- Closes one end of an air cylinder and backs six return springs. The springs' side of the piston is always open to exhaust.
- Datum: the cylinder's end face and its bore axis. The face has the cylinder's outline, about 101 x 109 mm, not symmetrical; its mouth is 85.2 mm across at the edge.
- Fixing: four M6 threads on a 66 x 72 mm rectangle.
- Springs: 23.2 mm outside, evenly spaced on a 24 mm radius. Each is captive in a cartridge, whose end flange, 22.6 mm across and 1.5 mm thick, must rest 27 mm beyond the datum. Each pushes up to 323 N.
- The piston's skirt, 78 mm outside and 74 inside, comes up to 1.2 mm past the datum.
- A rubber plug, 6 mm across, sits in the end face 41 mm to the side and 32 mm below the axis, and must be kept in.
- Seal: O-ring 85 x 2 mm.
- Damp plant air; 3,000 a year.

The cap is a dome with spring pockets on a flange. Cutting that from solid wastes most of the metal, so it is die-cast in A380 and painted; only the joint face, groove and holes are machined.

The dome is 30 mm high, which leaves 3 mm behind the cartridges' ends. Its side wall is about 2 mm. The six pockets are 3 mm deep: they take the cartridges' flanges and locate the springs over their last 1.5 mm. They are joined into one ring, because separate pockets would leave webs too thin to cast. The mouth is 80 mm wide or more for 5.5 mm, which clears the skirt.

The springs push with 6 × 323 = 1.9 kN, under 0.5 kN per screw. The flange is 8 mm thick, with a raised plate to 10 mm, and is cored out from behind to even the walls. Metal is left behind the rubber plug.

The seal groove is 1.5 mm deep, a squeeze of 25%. Outer walls have 1.5 to 3° of draft, the flange's pockets 4°.

The part in FreeCAD (millimetres):

```python
"""Right cap."""

import FreeCAD as App
import Part
from FreeCAD import Vector
from math import acos, cos, pi, radians, sin, tan

CLEAR = {3: 3.4, 5: 5.5, 6: 6.6, 8: 9}
DIE_STOCK = 0.5
TOP = 54.5
SIDE = 46
NAMUR_Y = -55
SECTION = [(24, TOP, 3), (-24, TOP, 3), (-25.5, 43.5, 3), (-SIDE, 43, 3), (-SIDE, 1, 4), (NAMUR_Y, 0, 2), (NAMUR_Y, -45, 2),
           (-31, -45, 2), (-31, -TOP, 2), (37, -TOP, 2), (37, -45, 1), (41.5, -43, 2), (41.5, 43, 3), (25.5, 43.5, 3)]  # x, y, radius
CAP_SCREWS = [(a * 33, b * 36) for a in (-1, 1) for b in (-1, 1)]
CAP_T, PLATE_T, PLATE_SIZE, CAP_H, DOME_R, CAP_WALL = 8, 10, (81, 84.5), 30, (39, 38), 3
CAP_POCKETS = [[(-28, 41.5), (-28, 36.7), (-19, 42.3), (-7, 46), (7, 46), (19, 42.3), (28, 36.7), (28, 41.5), (23, 42.5), (21.5, 52), (-21.5, 52), (-23, 42.5)],
               [(-28.5, -52), (34.5, -52), (34.5, -42), (28, -41), (27.5, -37), (19, -42.3), (7, -46), (-7, -46), (-19, -42.3), (-28, -36.7)],
               [(-52.5, -42.5), (-38.5, -42.5), (-38.5, -34.5), (-43.5, -34.5), (-43.5, -29.5), (-35.5, -29.5), (-40.5, -22), (-46, -8), (-46, -2.5), (-52.5, -2.5)],
               [(-43.7, 15), (-40, 23), (-34, 31), (-38.5, 32), (-38.5, 40.5), (-43.7, 40.5)],
               *[[(39.6, s * 23.5), (34, s * 31), (39.6, s * 32.5)][::-s] for s in (-1, 1)]]  # all counter-clockwise
CAP_GROOVE = (83.8, 89.2, 1.5)  # inside, outside, depth
SKIRT_D = 78
SPRINGS = 6
SPRING_R = 24
SPRING_D = 23.2
POCKET_H = 3
SPRING_ROOM_R, POCKET_GAP = (36.3, 37), 10
Z = Vector(0, 0, 1)


def rounded(corners, z=0, inset=0):
    """A wire at z around counter-clockwise (x, y, radius) corners, moved inwards by inset."""
    points = [Vector(x, y, z) for x, y, _ in corners]
    bends = []
    for i, (_, _, radius) in enumerate(corners):
        before = (points[i] - points[i - 1]).normalize()
        after = (points[(i + 1) % len(points)] - points[i]).normalize()
        inward = (Z.cross(before) + Z.cross(after)) * (1 / (1 + before.dot(after)))
        corner = points[i] + inward * inset
        if not radius:
            bends.append((corner,))
            continue
        turn = before.cross(after).z
        side = 1 if turn > 0 else -1
        r = radius - side * inset
        length = r * abs(turn) / (1 + before.dot(after))
        centre = corner + inward * (side * r)
        middle = centre + (corner - centre).normalize() * r
        bends.append((corner - before * length, middle, corner + after * length))
    edges = []
    for i, bend in enumerate(bends):
        last = bends[i - 1][-1]
        if last.distanceToPoint(bend[0]) > 1e-6:  # neighbouring arcs may touch
            edges.append(Part.LineSegment(last, bend[0]).toShape())
        if len(bend) == 3:
            edges.append(Part.Arc(*bend).toShape())
    return Part.Wire(edges)


def drafted(corners, bottom, top, angle, neutral=0):
    """A solid that has the given outline at neutral and narrows upwards."""
    slope = tan(radians(angle))
    return Part.makeLoft([rounded(corners, z, (z - neutral) * slope) for z in (bottom, top)], True, True)


def turned(*outline):
    """A solid of revolution about z, from (radius, z, fillet) corners."""
    wire = rounded(outline).rotated(Vector(0, 0, 0), Vector(1, 0, 0), 90)
    return Part.Face(wire).revolve(Vector(0, 0, 0), Z, 360)


def fillet_top(shape, z, radius):
    return shape.makeFillet(radius, [e for e in shape.Edges if e.BoundBox.ZMin > z - 0.01])


def housing_outline():
    # the back follows the bore
    x, radius = SECTION[12][0], 6
    angle = acos((x + radius) / (SIDE + radius))
    y = (SIDE - x * cos(angle)) / sin(angle)
    back = [(x, -y, radius), (SIDE / cos(angle), 0, SIDE), (x, y, radius)]
    return SECTION[:12] + back + SECTION[12:]


def spring_pockets(z):
    """The pockets' floors lie at z, and they open downwards."""
    r, height, slant = SPRING_D / 2 + 0.15, POCKET_H + 1, 0.4
    inner, outer = [SPRING_R * cos(pi / SPRINGS) + s * POCKET_GAP / 2 for s in (-1, 1)]
    pocket = turned((0, z - height, 0), (r + slant, z - height, 0), (r, z, 0.5), (0, z, 0))
    gap = turned((inner - slant, z - height, 0), (outer + slant, z - height, 0), (outer, z, 0.5), (inner, z, 0.5))
    angles = [2 * pi * i / SPRINGS for i in range(SPRINGS)]
    return [gap] + [pocket.translated(Vector(SPRING_R * cos(a), SPRING_R * sin(a), 0)) for a in angles]


def cap_casting():
    floor = CAP_H - CAP_WALL - POCKET_H
    housing = fillet_top(drafted(housing_outline(), 0, CAP_T, 1.5), CAP_T, 1)

    x, y = PLATE_SIZE[0] / 2, PLATE_SIZE[1] / 2
    plate = drafted([(-x, -y, 3), (x, -y, 3), (x, y, 3), (-x, y, 3)], CAP_T - 2, PLATE_T, 3, neutral=CAP_T - 2)
    plate = fillet_top(plate, PLATE_T, 0.6)

    dome = turned((0, CAP_T, 0), (DOME_R[0] + 0.6, CAP_T, 0), (DOME_R[0] + 0.6, PLATE_T, 0),
                  (DOME_R[0], PLATE_T + 0.8, 2.5), (DOME_R[1], CAP_H, 4), (0, CAP_H, 0))
    cap = housing.fuse(plate).removeSplitter().fuse(dome).removeSplitter()

    # room for springs and skirt
    room = turned((0, -DIE_STOCK, 0), (SKIRT_D / 2 + 1.4, -DIE_STOCK, 0), (SKIRT_D / 2 + 1, 5.5, 0.8),
                  (SPRING_ROOM_R[1], 6.7, 0.8), (SPRING_ROOM_R[0], floor, 0.8), (0, floor, 0))
    cap = cap.cut(room)
    for pocket in spring_pockets(CAP_H - CAP_WALL):
        cap = cap.cut(pocket)
    for corners in CAP_POCKETS:
        cap = cap.cut(drafted([(x, y, 0.9) for x, y in corners], -DIE_STOCK, 5 - DIE_STOCK, 4))
    return cap


inside, outside, depth = CAP_GROOVE
cap = cap_casting()
cap = cap.cut(turned((inside / 2, 0, 0), (outside / 2, 0, 0), (outside / 2, depth, 0), (inside / 2, depth, 0)))
for x, y in CAP_SCREWS:
    cap = cap.cut(Part.makeCylinder(CLEAR[6] / 2, PLATE_T, Vector(x, y, 0)))

result = cap.removeSplitter()
Part.show(result)
```
